A drone's power button needs a glowing surround that spreads status light from below and also keeps the button from falling out. It sits in a 12.1 mm bore in the top shell: taking the lower end of that bore's collar as zero, the deck is 1.8 mm above at the centre and falls about 5 degrees toward the nose, and the released button's 11.2 mm flange has its top 1.35 mm below. The button's 9.6 mm body must slide freely through it by 0.25 mm, and the shell must never hold the button pressed.

Light has to pass and scatter, so the ring is moulded in milky polycarbonate.

The upper part is 11.95 mm across and slips into the shell's bore. A 14 mm flange, 1 mm thick, stops against the end of the collar, sets the height and gives an area for glue. Parting line and gate are at the flange, out of sight. The flange has a flat on its rear side.

The bore is about 9.9 mm, which leaves roughly 0.15 mm round the button. The ring's underside is 0.35 mm above the button's flange: the flange cannot pass the bore, yet the ring does not press on it. The top is cut at 5 degrees to follow the deck and lies about 0.35 mm below it.

CAD program (build123d, mm):

```python
"""Light ring. Stands on its flange, whose underside is z = 0, 1 mm below the end of the shell's collar; its top follows the fall of the deck toward the nose, at -y."""

import math
from build123d import *

DRAFT = 1
RING_D = 12
BUTTON_D = 9.6
BUTTON_Z = 12  # top of the released button's flange; this and RING_Z, the ring's underside, are heights above the seam of the drone's arms
RING_Z = BUTTON_Z + 0.35  # the button rests on the switch with play under the ring, so the shell can't hold it pressed


def slope(degrees):
    return math.tan(math.radians(degrees))


def pin(at, d, z0, z1, draft=DRAFT):
    """A round boss or core pin, d across at z0, that narrows toward z1."""
    height, plane = abs(z1 - z0), Plane((at[0], at[1], z0), x_dir=(1, 0, 0), z_dir=(0, 0, z1 - z0))
    return Solid.make_cone(d / 2, d / 2 - height * slope(draft), height, plane) if draft else Solid.make_cylinder(d / 2, height, plane)


RING_TOP = Plane((0, 0, BUTTON_Z + 2.8 - RING_Z), z_dir=(0, -slope(5), 1))


def ring_bore():
    return pin((0, 0), BUTTON_D + 0.35, -1, 6, 0.6)


with BuildPart() as ring:
    add(pin((0, 0), RING_D - 0.05, 1, 5))
    split(bisect_by=RING_TOP, keep=Keep.BOTTOM)
    add(pin((0, 0), RING_D + 2, 0, 1).split(Plane((0, RING_D / 2 + 0.4, 0), z_dir=(0, 1, 0.02)), keep=Keep.BOTTOM))  # flange with a flat
    add(ring_bore(), mode=Mode.SUBTRACT)

result = ring.part
```
